Inside the polisher's quill, the spindle's thrust bearing has to be held down on its shoulder. The quill's bore there is 110 mm and 180 mm deep from the top, which is closed by a bolted steel plate.

Measured up from the shoulder, the bearing fills the first 36.5 mm. It is 110 mm outside, and its outer ring is 97.5 mm inside. Above it a nut of 80 mm and a sleeve of 75 mm turn with the spindle at 460 rpm, and nothing may touch them.

When the head polishes, up to 3.7 kN comes up through the bearing's outer ring and must reach the top plate. The space is greased and sealed. Your piece must go in and out by hand. We need 30 a year.

The thrust travels from a ring to a plate, so a plain tube is the natural shape. The bearing leaves 180 - 36.5 = 143.5 mm for it. A tube of just that length wouldn't surely hold the bearing down: a bearing of this size may be up to 0.15 mm narrower than its nominal 36.5 mm, and its outer ring could then lift by as much each time the head lands. So I make the tube 144 mm long, and at assembly one end is faced until the tube, standing on the seated bearing, is 0.01 to 0.03 mm proud of the quill's top, so that the bolted plate clamps it. At 109.9 mm outside it slides into the bore by hand and still centres itself.

The bore is the real choice. At 100 mm the tube presses only on the bearing's outer ring, and it clears the turning nut by 10 mm all round. The wall of nearly 5 mm has about 1,630 mm² of section, so 3.7 kN means 2.3 MPa and a squeeze of under 2 µm. Clamping it flush with the quill's top squeezes it by up to 0.03 mm, which adds 44 MPa at most. Mild steel is plenty.

I turn it from thick tube, because the two ends must be square to seat the bearing evenly. Chamfers of 0.5 mm keep burrs off the seats. Facing to fit takes 0.3 to 0.5 mm off one end, and most of its chamfers with it, so they are cut again afterwards.

The model, in CadQuery:

```python
"""Quill spacer, upright from z = 0, which lies on top of the bearing, 36.5 mm above the shoulder."""

import cadquery as cq

QUILL_Z = 1160
QUILL_L = 490
QUILL_TOP = QUILL_Z + QUILL_L
THRUST_BEARING, THRUST_BEARING_Z = (60, 110, 36.5), 1470  # 3212
FACING_STOCK = 0.5  # one end is faced at assembly, until the tube is 0.01 to 0.03 proud of the quill's top

outside = THRUST_BEARING[1] - 0.1
inside = 100
length = QUILL_TOP - THRUST_BEARING_Z - THRUST_BEARING[2] + FACING_STOCK
edge = 0.5

result = (
    cq.Workplane("XY")
    .circle(outside / 2)
    .circle(inside / 2)
    .extrude(length)
    .edges("%CIRCLE")
    .chamfer(edge)
)
```
